- Last piece of a small robot arm: tools bolt to it, and it houses a small circuit board, a socket and a push button.
- Datum: tool face, z = 0; +z into the arm.
- Tool face to ISO 9409-1-50-4-M6: four M6 on a 50 circle from 45°, recess 31.5 x 6 deep, 6 mm pin on the same circle at 0°.
- Turning hub behind: 56.96 dia, z = 13.5 to 18, M3 threads on a 50 circle, four from 22.5°.
- Fixed wrist cap: 73 dia, face at z = 18.5; no contact.
- Board: 41.5 dia, 1 thick, two M2.5 screws on a 35.6 circle at 22.5° and 202.5°, parts up to z = 13.5; its wires arrive on the axis.
- Socket and button: M8 x 1, barrels 6 long, facing sideways at 90° and 180°; nut or head up to 13 across.
- Payload 0.6 kg; 19 N m peak about the axis.
- Handled by users. 1,500 a year.

The standard fixes the front and the hub fixes the back, so the design lies in the 18 mm between. I turn it from 6061 bar and mill the holes.

The outside is 73 mm, level with the wrist cap, with 0.5 mm of running gap. That gives up the standard's 63 mm outside, so tools centre in the recess. Behind the 6 mm recess a 1 mm floor remains, and above it a 42 mm pocket takes the board. A 57 mm recess then centres the hub.

The ring round the pocket is 15.5 mm wide. It takes M6 threads 13.5 mm deep and the two sideways M8 x 1 holes, which sit at z = 8.6 on 14 mm spot faces so that nut and button bear flat.

Four M3 screws go in from the tool face, their heads seated 5.8 mm deep so that a tool fits over them. They stand at 22.5°, clear of the M6 threads and the side holes. At 19 N m each carries 19 / 0.025 / 4 = 190 N.

The model, in build123d:

```python
"""Tool flange."""

from collections import namedtuple
from build123d import *

WRIST = 61.5
J6_Z = -43
EDGE = 0.3
GAP = 0.5
PITCH = {2: 0.4, 2.5: 0.45, 3: 0.5, 4: 0.7, 5: 0.8, 6: 1, 8: 1}
CLEAR = {2: 2.4, 2.5: 2.9, 3: 3.4, 4: 4.5, 5: 5.5, 6: 6.6, 8: 9}
PILOT_D = 12
WRIST_CAP_D = 73
ISO_PCD, ISO_RECESS, ISO_DEPTH, ISO_PIN = 50, 31.5, 6, 6
TOOL_Z = WRIST + J6_Z
TOOL_FLOOR, TOOL_SEAT, TOOL_BORE, TOOL_HUB_D, TOOL_PCD, TOOL_WELL, SOCKET_Z = ISO_DEPTH + 1, 13.5, 42, 57, 50, 5.8, 8.6
SPOT_D = 14
SPOT_DEPTH = 0.8
BARREL_L = 6
TOOL_BOARD_PCD = 35.6
Y = Vector(0, 1, 0)
Z = Vector(0, 0, 1)
OVER = Rot(180, 0, 0)


def frame(origin, z, x):
    return Plane(origin, x_dir=x, z_dir=z).location


Turning = namedtuple("Turning", "start outside inside")  # steps (diameter, up to z), from start
Holes = namedtuple("Holes", "places d depth thread length through sink well ream", defaults=(0, 0, True, 0, None, False))


def contour(turning):
    """Corners (r, z) of the half section, up the outside and down the bore, with every proud edge chamfered."""
    sides = []
    for steps in (turning.outside, turning.inside):
        starts = [turning.start] + [z for _, z in steps]
        sides.append([Vector(d / 2, z) for (d, to), low in zip(steps, starts) for z in (low, to)])
    loop, corners = sides[0] + sides[1][::-1], []
    for before, here, after in zip(loop[-1:] + loop, loop, loop[1:] + loop[:1]):
        a, b = before - here, after - here
        size = min(EDGE, 0.4 * a.length, 0.4 * b.length)
        corners += [here + a.normalized() * size, here + b.normalized() * size] if b.cross(a).Z > 0 else [here]
    return [(p.X, p.Y) for p in corners]


def turn(turning):
    with BuildSketch(Plane.XZ) as half:
        Polygon(*contour(turning), align=None)
    revolve(half.sketch, Axis.Z)


def circle_of(count, pcd, z, start=0, down=False):
    """Places on a bolt circle; each one's z points out of the face."""
    return [Rot(0, 0, start + 360 * k / count) * Pos(pcd / 2, 0, z) * Rot(180 * down, 0, 0) for k in range(count)]


def clearance(places, m, depth, **head):
    return Holes(places, CLEAR[m], depth, **head)


def tapped(places, m, length, through=False):
    return Holes(places, m - PITCH[m], length + (0 if through else 2 * PITCH[m]), m, length, through)


def reamed(places, d, depth, through=False):
    return Holes(places, d, depth, through=through, ream=True)


def drill(*patterns):
    for h in patterns:
        r = h.d / 2
        if h.thread:
            side = [(h.thread / 2, 0), (h.thread / 2, -h.length)] + ([] if h.through else [(r, -h.length), (r, -h.depth)])
        elif h.sink:
            side = [(h.sink / 2 + EDGE, EDGE), (r, r - h.sink / 2), (r, -h.depth)]
        else:
            side = [(r, 0), (r, -h.depth)]
        if h.well:
            side[:1] = [(h.well[0] / 2, 0), (h.well[0] / 2, -h.well[1]), (side[0][0], -h.well[1])]
        if not h.sink:
            side[0] = (side[0][0], 0.05)
        with BuildSketch(Plane.XZ) as half:
            Polygon((0, side[0][1]), (0, -h.depth), *reversed(side), align=None)
        hole = revolve(half.sketch, Axis.Z, mode=Mode.PRIVATE)
        with Locations(*h.places):
            add(hole, mode=Mode.SUBTRACT)


def turned(turning, *patterns):
    with BuildPart() as piece:
        turn(turning)
        drill(*patterns)
    return piece.part


def tool_board_screws(z):
    return circle_of(2, TOOL_BOARD_PCD, z, 22.5)


def iso_screws(z, down=True):
    return circle_of(4, ISO_PCD, z, 45, down)


def tool_screws(z):
    return circle_of(4, TOOL_PCD, z, 22.5, down=True)


SOCKET = frame((0, WRIST_CAP_D / 2, SOCKET_Z), Y, -Z)
BUTTON = Rot(0, 0, 90) * SOCKET


def tool_flange():
    # Its face is ISO 9409-1-50-4-M6
    top = TOOL_Z - GAP
    return (Turning(0, [(WRIST_CAP_D, top)], [(ISO_RECESS, ISO_DEPTH), (PILOT_D, TOOL_FLOOR), (TOOL_BORE, TOOL_SEAT), (TOOL_HUB_D, top)]),
            tapped(iso_screws(0), 6, TOOL_SEAT, True), reamed(circle_of(1, ISO_PCD, 0, down=True), ISO_PIN, ISO_PIN),
            clearance(tool_screws(0), 3, TOOL_SEAT, well=(6, TOOL_WELL)), tapped([p * OVER for p in tool_board_screws(0)], 2.5, TOOL_FLOOR, True),
            *[Holes([side], 8 - PITCH[8], (WRIST_CAP_D - TOOL_BORE) / 2 + GAP, 8, BARREL_L + 2, False, well=(SPOT_D, SPOT_DEPTH)) for side in (SOCKET, BUTTON)])


result = turned(*tool_flange())
```
